Design the nut that clamps a stack of bearing rings and spacers on the end of a ball screw and stays put when the screw reverses. The journal has an M12 x 1 thread, of which 9.5 mm is free beyond the last spacer; that spacer is 16 mm across. A fixed cover lies 0.6 mm behind the spacer's outer face, so nothing may reach back past that face. The nut must lock at any angle with a brass-tipped M3 set screw, 4 mm long, and nothing may stick out while it turns. It carries 3,500 N of thrust on top of the clamping force. The shop makes 1,000 a year.

The nut is 6 mm thick, which fits the free thread. Taking half the thread's cylinder as shear area, π x 12 x 6 / 2 = 113 mm², the thrust gives 31 MPa. The clamping force comes on top: tightened to 8 N m, the nut clamps with about 5,000 N. Together that is 8,500 N and 75 MPa, well under the 200 MPa or so at which C45 steel yields in shear.

It starts as 19 mm square bar, so a plain spanner fits without any milling of flats. The corners are turned down to 22 mm across. The set screw goes in through a corner, where there is 5 mm of metal over the thread; through a flat there is only 3.5 mm, and the 4 mm screw would stand out. Its brass tip grips the thread without bruising it.

The clamping face and the thread are cut in one chucking. A face out of square with the thread would bend the journal as the nut tightens. The finished nut is blackened.

The part in OpenSCAD (millimetres):

```openscad
// Locknut.

$fn = 96;

eps = 0.01;

edge = 0.5;
journal_d = 12;
// a thin bearing nut: its fine thread strips at about 30 kN
locknut_af = 19;
locknut_d = 22;
locknut_t = 6;
set_screw_angle = 45; // the set screw's brass tip locks the nut on the thread
set_screw_brass_d = 3; // thread, major diameter

// A cylinder on the xy plane with both rims chamfered.
module chamfered_cylinder(d, h, c) {
    rotate_extrude()
        polygon([
            [0, 0],
            [d / 2 - c, 0],
            [d / 2, c],
            [d / 2, h - c],
            [d / 2 - c, h],
            [0, h]
        ]);
}

module locknut() {
    difference() {
        intersection() {
            chamfered_cylinder(locknut_d, locknut_t, edge);
            cube([locknut_af, locknut_af, 3 * locknut_t], center = true);
        }

        // M12 x 1
        translate([0, 0, -eps])
            cylinder(d = journal_d, h = locknut_t + 2 * eps);

        // set screw, from the bore outward
        translate([0, 0, locknut_t / 2])
            rotate([0, 90, set_screw_angle])
                cylinder(d = set_screw_brass_d, h = locknut_d);
    }
}

locknut();
```
